Two hardened slides run up and down in an open-sided way in a wire cutter's steel block, and 400 plates a year are needed to close that side. The block's face is 60 mm high and reaches 28 mm in front of the way's centre line and 30 mm behind it; measured from that line and the lower edge, the way spans 17 mm to each side, M3 threads 6 mm deep lie 22 mm to each side at heights of 6, 26 and 54 mm, and one slide runs 0.05 mm below the face and reaches 53.5 mm when the blades close. A stalled cut tips a slide against the plate with about 4,050 N × 4.5 mm / 35 mm = 520 N, the way is oiled each shift, and a removable cover, rounded in its inside corner, leaves only 3.0 mm over the face at its front edge.

The cover decides the thickness: with 3.0 mm of room at the front, the plate can be 2.8 mm and its screws must not stand proud. I laser-cut it from 3 mm C45 and grind the face that the slide runs on, which brings it to 2.8 mm. No other face needs grinding.

Six M3 countersunk screws hold it. Their heads take 1.7 mm of the thickness and leave 1.1 mm of steel under the cone. An 8 mm screw then reaches 5.2 mm into the 6 mm thread.

The tipping force lands at the slide's top edge, 53.5 mm up when the blades close. The upper pair of screws, at 54 mm, is level with it, so the plate isn't levered open from a distance.

At 54 mm wide it covers the 34 mm way with 10 mm to spare on each side, and stops 1 mm short of the block's front edge, clear of the cover's rounded inside corner.

CAD program (CadQuery, mm):

```python
"""Keeper. X runs from the way's centre line toward the back, and Y up; the block's lower edge lies at Y = 36.
The slide runs on the face Z = 0."""

import cadquery as cq

SIDES = (-1, 1)  # in front of the way's centre line, behind it
CLEAR = {3: 3.4, 4: 4.5, 5: 5.5, 6: 6.6}  # ISO 273
SUNK_HEAD = 2.24  # ISO 10642, in diameters
BLOCK_Z = (36, 96)
KEEPER_T = 2.8
KEEPER_W = 54
KEEPER_SCREW_AT = [(side * 22, z) for side in SIDES for z in (42, 62, 90)]


keeper = (
    cq.Workplane("XY")
    .center(0, sum(BLOCK_Z) / 2)
    .rect(KEEPER_W, BLOCK_Z[1] - BLOCK_Z[0])
    .extrude(KEEPER_T)
    .faces(">Z")
    .workplane(origin=(0, 0, 0))
    .pushPoints(KEEPER_SCREW_AT)
    .cskHole(CLEAR[3], SUNK_HEAD * 3, 90)
)

result = keeper
```
